Two long drive shafts run side by side inside a robot's forearm and would whirl if left unsupported. I need a support that holds both partway along.

The shafts are 15 mm in diameter, ground to g6, parallel, 41 mm each side of the forearm's centre line, and turn at up to 4,500 rpm. They slide a little lengthwise as the arm warms. The support mounts on the flat end of a 30 mm round post on the centre line. That end has an M8 thread in its middle and two 4 mm pins that stand out by 6 mm, 10.5 mm each side of the centre, square to the line between the shafts.

The forearm is about 120 mm across inside there, and its wall is a rough casting. The support must need no attention. 100 a year.

Each shaft gets a sealed 6802 ball bearing, 15 x 24 x 5 mm. It fits the shaft directly and is narrow enough for a thin plate.

The plate is 6061 flat bar, 10 mm thick, milled to a 112 x 30 mm oblong with round ends. That leaves 3 mm of metal round each bearing and about 4 mm to the forearm's rough wall.

Both seats are bored in one set-up, so their 82 mm distance and their alignment come from the machine. The seats are 5 mm deep and 0.01 mm under the bearing's size, so the outer rings are pressed in. They are also set with retaining compound: aluminium grows more than steel, and the press alone would be gone once the plate is some 35 to 40 K warmer. A 21 mm hole behind each leaves a 1.5 mm shoulder and clears the inner ring. The shafts slide in the inner rings.

One M8 screw holds the plate to the post. The two reamed 4 mm holes fix its angle, which a single screw can't do.

The model, in CadQuery:

```python
"""Shaft steady."""

import cadquery as cq

CLEAR = {8: 9}
LEAD_IN = 0.8
RING_GRIP = 0.01  # between a bearing's ring and its seat
PIN_D = 4

BEARINGS = {6802: (15, 17.9, 24, 5)}  # bore, inner ring, outside, width
SHAFT_Y = 41  # the two drive shafts, each side of the forearm's centre line
POST_PINS = [(0, -10.5), (0, 10.5)]  # at both ends of the steady's post
POST_D = 30
STEADY_T = 10
STEADY_SPOTS = [(SHAFT_Y, 0), (-SHAFT_Y, 0)]

steady = cq.Workplane("XY").slot2D(2 * SHAFT_Y + POST_D, POST_D).extrude(STEADY_T)

# Bearing seats and shaft holes
steady = (
    steady.faces(">Z")
    .workplane(origin=(0, 0, STEADY_T))
    .pushPoints(STEADY_SPOTS)
    .cboreHole(21, BEARINGS[6802][2] - RING_GRIP, BEARINGS[6802][3])
)

# Lead-in of the bearing seats
steady = steady.faces(">Z").edges(cq.selectors.RadiusNthSelector(0)).chamfer(LEAD_IN)

# Screw hole and pin holes
steady = (
    steady.faces(">Z")
    .workplane(origin=(0, 0, STEADY_T))
    .hole(CLEAR[8])
    .faces(">Z")
    .workplane(origin=(0, 0, STEADY_T))
    .pushPoints(POST_PINS)
    .hole(PIN_D)
)

result = steady
```
